A circuit breaker's short-circuit trip uses a coil, 9.4 mm across and 12.7 mm long, that pulls a 4.2 mm iron plunger with about 3 N. We need the iron path that leads the field round the outside of this coil, from a fixed core at one end to the plunger at the other. The core has a 3 mm spigot to be fixed in it, and the plunger slides in a plastic tube of 6.2 mm outside diameter, both on the coil's axis. The case walls lie 5.25 mm to one side of that axis and 4.85 mm to the other. Both coil leads come out on one side, between these walls, bend with an inside radius of 0.8 mm and run on parallel to the axis, their near faces 4.4 mm beyond it toward that side; they must stay clear. Yearly quantity: 2,000,000.

A U of soft steel closes the path on one side and leaves the other open for the leads. DC01 sheet, 0.8 mm thick, is pierced, bent and cut off in a progressive die, then zinc plated.

The thickness follows from the field. Pulling 3 N on 13.9 mm² takes about 0.74 T, so the plunger passes 10 T mm². The back is 9.9 mm wide, nearly the full room between the walls, and 7.9 mm² in section, which gives 1.3 T. Sheet of 0.6 mm would reach 1.7 T, where steel saturates. The narrowest place is beside the tube's hole, where 3.6 mm of width leaves 2.9 mm². About half the flux passes there, which gives 1.8 T, so this stretch does saturate. It is only some 4 mm long and takes about 30 ampere-turns, against several hundred for the 1.05 mm between leg and plunger, so 0.8 mm still serves.

The legs stand 13.4 mm apart and leave the coil 0.7 mm of end play. The back clears the coil by 0.5 mm, and the legs end 4 mm past the axis, 0.4 mm short of the leads' straight run. The leads' bends come nearer: with the coil midway they clear the legs by 0.2 mm, and they touch once it strays 0.25 mm toward either leg, so the coil must be fixed closer to the middle than that. One hole, 3.05 mm, takes the core's spigot for staking; the other, 6.3 mm, passes the tube.

CAD program (FreeCAD, mm):

```python
"""Yoke, drawn in its place in the breaker.

The coil's axis runs along y at x = -35, z = 2.85, and the case walls lie at z = -2.4 and 7.7.
The back is toward -x, and the leg for the core is the one at the higher y.
"""

import FreeCAD as App
import Part
from FreeCAD import Vector

INSIDE = 7.7
WEB = (-3.5, -2.4)
PLAY = 0.1
SOLENOID, SOLENOID_W, YOKE_GAP, YOKE_T, YOKE_BACK, YOKE_END = (-35, -4.6), 2.85, 13.4, 0.8, -40.6, -31
FORMER_D = 6.2
SPIGOT_D = 3
YOKE_V = (SOLENOID[1] + YOKE_T / 2, SOLENOID[1] - YOKE_GAP - YOKE_T / 2)
YOKE_SPAN = (WEB[1] + PLAY, INSIDE - PLAY)  # z from, to


def rounded_block(x0, x1, v0, v1, radius):
    """A block over the yoke's span, with its two upright edges at x0 rounded."""
    box = Part.makeBox(x1 - x0, v1 - v0, YOKE_SPAN[1] - YOKE_SPAN[0], Vector(x0, v0, YOKE_SPAN[0]))
    edges = [e for e in box.Edges if e.BoundBox.ZLength > 1 and abs(e.CenterOfMass.x - x0) < 0.01]
    return box.makeFillet(radius, edges)


def bent_strip():
    half = YOKE_T / 2
    outer = rounded_block(YOKE_BACK - half, YOKE_END, YOKE_V[1] - half, YOKE_V[0] + half, 2 * YOKE_T)
    # the inside runs out past the open end
    inner = rounded_block(YOKE_BACK + half, YOKE_END + 1, YOKE_V[1] + half, YOKE_V[0] - half, YOKE_T)
    return outer.cut(inner)


YOKE_HOLES = (SPIGOT_D + PLAY / 2, FORMER_D + PLAY)

part = bent_strip()
for v, diameter in zip(YOKE_V, YOKE_HOLES):
    start = Vector(SOLENOID[0], v - YOKE_T, SOLENOID_W)
    part = part.cut(Part.makeCylinder(diameter / 2, 2 * YOKE_T, start, Vector(0, 1, 0)))

result = part
Part.show(result)
```
